Wiring inside a robot's foot is reached from below, and this lid closes that opening against water jets. It lies in a round recess of 209 mm, 6.5 mm deep from the mounting face, whose floor has a 180 mm opening, a groove for an O-ring of 185 × 2 mm that is 1.6 mm deep, and eight M4 threads on a 200 mm circle, the first at 22.5°; screw heads 4 mm high must stay inside the recess, as the foot stands flat on a pedestal. Nothing loads the lid but the seal, and 500 are needed a year.

Heads of 4 mm in a 6.5 mm recess leave 2.5 mm for the lid. Sheet of 2 mm fits and keeps the heads 0.5 mm clear of the pedestal. A flat disc with holes needs no tool, so it is laser cut, from 5052-H32, which stands damp without paint.

The disc is 208 mm across, 0.5 mm free all round, so it drops in and lifts out easily. Its eight 4.5 mm holes lie outside the O-ring, whose groove ends at 190 mm, so water that passes a screw doesn't reach the inside. The screws stand 77 mm apart and press the 2 mm cord into its 1.6 mm groove, a squeeze of 20%.

CAD program (build123d, mm):

```python
"""Base cover. z = 0 is its lower face, 4.5 mm above the foot's mounting face; z points up into the foot."""

import math
from build123d import *

CLEARANCE = {2: 2.4, 3: 3.4, 4: 4.5, 5: 5.5, 6: 6.6, 8: 9, 10: 11, 12: 13.5}
COVER_D = 208
COVER = 2
COVER_PCD = 200
COVER_SCREW = (4, 8)
COVER_SCREWS = 8


def sin(degrees):
    return math.sin(math.radians(degrees))


def cos(degrees):
    return math.cos(math.radians(degrees))


def polar(r, degrees):
    return r * cos(degrees), r * sin(degrees)


def ring_of(pcd, count, start=0):
    return [polar(pcd / 2, start + 360 * k / count) for k in range(count)]


UP = (Align.CENTER, Align.CENTER, Align.MIN)


def cover_screws():
    return ring_of(COVER_PCD, COVER_SCREWS, 180 / COVER_SCREWS)


with BuildPart() as cover:
    Cylinder(COVER_D / 2, COVER, align=UP)
    with Locations(cover_screws()):
        Hole(CLEARANCE[COVER_SCREW[0]] / 2)

result = cover.part
```
